The washable pad of our window robot is a sandwich of microfibre, foam and a top layer. I need the top layer from you, and its outline will be used for the other two.

It carries four sewn-on loop tapes, 8 x 150 mm, one along each side with its centreline 96.5 mm from the middle. They hold the pad to a 206 mm square plate against a drag of up to 13 N, and get peeled open for every wash. The plate has a centring lip, 117.2 x 148.2 mm outside with 3.4 mm corner radii, which the pad drops over. Rollers of 20.6 mm run along the window frame at (±97, ±97) from the middle; wet cloth must not touch them. An overlock seam 3 mm wide goes round both edges. The pad should wipe as close to the frame as it can. Volume is 50,000 a year.

Stitches and tape pull on this layer, so it is a polyester fabric, 0.5 mm thick: it keeps its shape when wet and takes a seam. A steel-rule die cuts it in one stroke, and the same die then serves the foam and the microfibre.

The outline is a 203 mm square. That leaves 1 mm outside the tapes and keeps the pad 1.5 mm inside the plate's edge, while the rollers stand 5.8 mm further out. Each corner is cut back in a shallow notch with a 14 mm radius at its root, which passes the roller with nearly 6 mm to spare. The shoulders are rounded to 7 mm, so that the overlock can run round them without a stop.

The opening is 118 x 149 mm with 4 mm corners. It clears the plate's lip by 0.4 mm on each side. The seam's thread takes 0.25 mm of that, so the pad still drops on by hand and is centred.

The model, in CadQuery:

```python
"""Pad backing."""

import cadquery as cq

PAD_HALF, PAD_NOTCH, PAD_SHOULDER, PAD_NOTCH_R, PAD_SHOULDER_R = 101.5, 84, 79, 14, 7
PAD_OPENING, PAD_OPENING_R = (118, 149), 4
BACKING_T = 0.5


def outline(points, thickness):
    """The plate inside (x, y, corner radius)."""
    plate = cq.Workplane("XY").polyline([p[:2] for p in points]).close().extrude(thickness)
    for x, y, radius in points:
        corner = cq.selectors.NearestToPointSelector((x, y, thickness / 2))
        plate = plate.edges("|Z").edges(corner).fillet(radius)
    return plate


def notched_square(half, shoulder, notch, shoulder_r, notch_r):
    """Corner points of a square that is cut back round the rollers."""
    quarter = [(half, shoulder, shoulder_r), (notch, notch, notch_r), (shoulder, half, shoulder_r)]
    return [(x * c - y * s, x * s + y * c, r) for c, s in ((1, 0), (0, 1), (-1, 0), (0, -1)) for x, y, r in quarter]


PAD_OUTLINE = notched_square(PAD_HALF, PAD_SHOULDER, PAD_NOTCH, PAD_SHOULDER_R, PAD_NOTCH_R)


def pad_layer(thickness):
    opening = cq.Workplane("XY").rect(*PAD_OPENING).extrude(thickness).edges("|Z").fillet(PAD_OPENING_R)
    return outline(PAD_OUTLINE, thickness).cut(opening)


def make_pad_backing():
    return pad_layer(BACKING_T)


result = make_pad_backing()
```
